Inside a robot's wrist this gear turns a drive through 90° at 1:1, with a 24-tooth pinion of module 2.5. All positions run back from the point where the axes cross. A splined tube (40 teeth, module 0.6) drives it; the tube ends at 32 mm and floats 3 mm each way. A 6008 bearing carries the gear from 36 to 51 mm, with a 0.5 mm setting shim in front. A 15 mm shaft passes through the middle, and its 6902 bearing (28 mm outside) sits in the gear from 22 to 29 mm. The gear enters through a 65 mm bore. Torque is 3.5 N·m rated and 9.3 peak, at up to 3,300 rpm in grease. 200 a year.

The ratio asks for 24 teeth of module 2.5, which measure 63.5 mm over the tips and just pass the 65 mm bore. I turn the blank from 42CrMo4 that is already hardened and tempered, then mill straight teeth and superfinish them. No quench follows that could distort them. The flanks stay without a hard case, which these small torques allow, and the gear will be noisy at 10 m/s.

The front face has a 28 mm recess, 7 mm deep, for the inner shaft's bearing. Its floor lies 3 mm from the tube's end, exactly the float. Behind it a 23 mm splined bore runs to 63 mm and engages the tube over about 29 mm.

The hub is ground to 40 mm for the main bearing. A 46 mm shoulder at 35.5 mm takes the shim, which sets backlash and tooth contact.

The part in CadQuery (millimetres):

```python
"""Tube bevel."""

import math
import cadquery as cq


def polar(radius, angle):
    return radius * math.cos(math.radians(angle)), radius * math.sin(math.radians(angle))


class Spline:
    """Involute and side-fitting, with a gear's teeth."""

    def __init__(self, module, teeth):
        self.module = module
        self.teeth = teeth

    def diameter(self, modules):
        return (self.teeth + modules) * self.module

    @property
    def bore(self):
        return math.ceil(self.diameter(-2))


LEAD_IN = 0.5
PRESS = 0.01
BEARINGS = {"6902": (15, 28, 7)}
SMALL_SEAT = BEARINGS["6902"][1] - PRESS
SHIM_T = 0.5  # nominal; each mitre gear's shim is chosen for backlash and tooth contact
MODULE, BEVEL_TEETH, BEVEL_FRONT, BEVEL_BACK, BACKLASH = 2.5, 24, 22, 34, 0.2
TUBE_BEVEL_SEAT = 36
TUBE_BEVEL_END = 63
A5_SPLINE = Spline(0.6, 40)


def spline_points(spline):
    """Round the hole in a splined shaft's hub, with a tooth of the shaft on +x."""
    pressure, flank = math.radians(20), []
    for modules in (-2.5, -1, 0, 1, 2.5):
        roll = math.acos(min(spline.diameter(0) * math.cos(pressure) / spline.diameter(modules), 1))
        half = math.pi * spline.module / 2 / spline.diameter(0) + math.tan(pressure) - pressure - math.tan(roll) + roll
        flank.append((spline.diameter(modules) / 2, math.degrees(half)))
    return [polar(r, 360 * k / spline.teeth + side * half) for k in range(spline.teeth) for side in (-1, 1) for r, half in flank[::-side]]


BEVEL_R, ROOT_DEPTH, SLANT = MODULE * BEVEL_TEETH / 2, 1.35 * MODULE, math.sqrt(0.5)
BEVEL_TIP = (BEVEL_R + MODULE * SLANT, BEVEL_R - MODULE * SLANT)
BEVEL_RIM = [(BEVEL_TIP[0] * BEVEL_FRONT / BEVEL_TIP[1], BEVEL_FRONT), BEVEL_TIP, (2 * BEVEL_R - BEVEL_BACK, BEVEL_BACK)]
TUBE_BEVEL_BORE = A5_SPLINE.bore
TUBE_BEVEL = [
    (TUBE_BEVEL_BORE / 2, BEVEL_FRONT + 7),
    (SMALL_SEAT / 2, BEVEL_FRONT + 7),
    (SMALL_SEAT / 2, BEVEL_FRONT + LEAD_IN),
    (SMALL_SEAT / 2 + LEAD_IN, BEVEL_FRONT),
    *BEVEL_RIM,
    (23, BEVEL_BACK),
    (23, TUBE_BEVEL_SEAT - SHIM_T),
    (20, TUBE_BEVEL_SEAT - SHIM_T),
    (20, TUBE_BEVEL_END - LEAD_IN),
    (20 - LEAD_IN, TUBE_BEVEL_END),
    (TUBE_BEVEL_BORE / 2 + 1.5, TUBE_BEVEL_END),
    (TUBE_BEVEL_BORE / 2, TUBE_BEVEL_END - 1.5),
]


def gap_flank():
    """Root, pitch and tip points of a gap's flank on the back cone: (half width, height over the pitch line)."""
    pitch_r, pressure = BEVEL_R / SLANT, math.radians(20)
    points = []
    for height in (-0.95 * MODULE, 0, 1.1 * MODULE):
        roll = math.acos(pitch_r * math.cos(pressure) / (pitch_r + height))
        angle = (math.pi * MODULE + BACKLASH) / (4 * pitch_r) + math.tan(roll) - roll - math.tan(pressure) + pressure
        points.append(((pitch_r + height) * math.sin(angle), (pitch_r + height) * math.cos(angle) - pitch_r))
    return points


def bevel_gaps():
    def gap(scale):
        def at(width, height):
            return cq.Vector(BEVEL_R + height * SLANT, width, BEVEL_R - height * SLANT) * scale

        left, right = ([at(side * w, h) for w, h in gap_flank()] for side in (1, -1))
        return cq.Wire.assembleEdges([
            cq.Edge.makeThreePointArc(*left),
            cq.Edge.makeLine(left[2], right[2]),
            cq.Edge.makeThreePointArc(*right[::-1]),
            cq.Edge.makeThreePointArc(right[0], at(0, -ROOT_DEPTH), left[0]),
        ])

    one = cq.Solid.makeLoft([gap(0.62), gap(1.03)], True)
    turns = [360 * k / BEVEL_TEETH for k in range(BEVEL_TEETH)]
    return cq.Workplane("XY").newObject([one.rotate(cq.Vector(0, 0, 0), cq.Vector(0, 0, 1), turn) for turn in turns])


gear = cq.Workplane("XZ").polyline(TUBE_BEVEL).close().revolve(360, (0, 0, 0), (0, 1, 0))
splined_hole = (
    cq.Workplane("XY", origin=(0, 0, BEVEL_FRONT))
    .polyline(spline_points(A5_SPLINE))
    .close()
    .extrude(TUBE_BEVEL_END - BEVEL_FRONT)
)

result = gear.cut(splined_hole).cut(bevel_gaps())
```
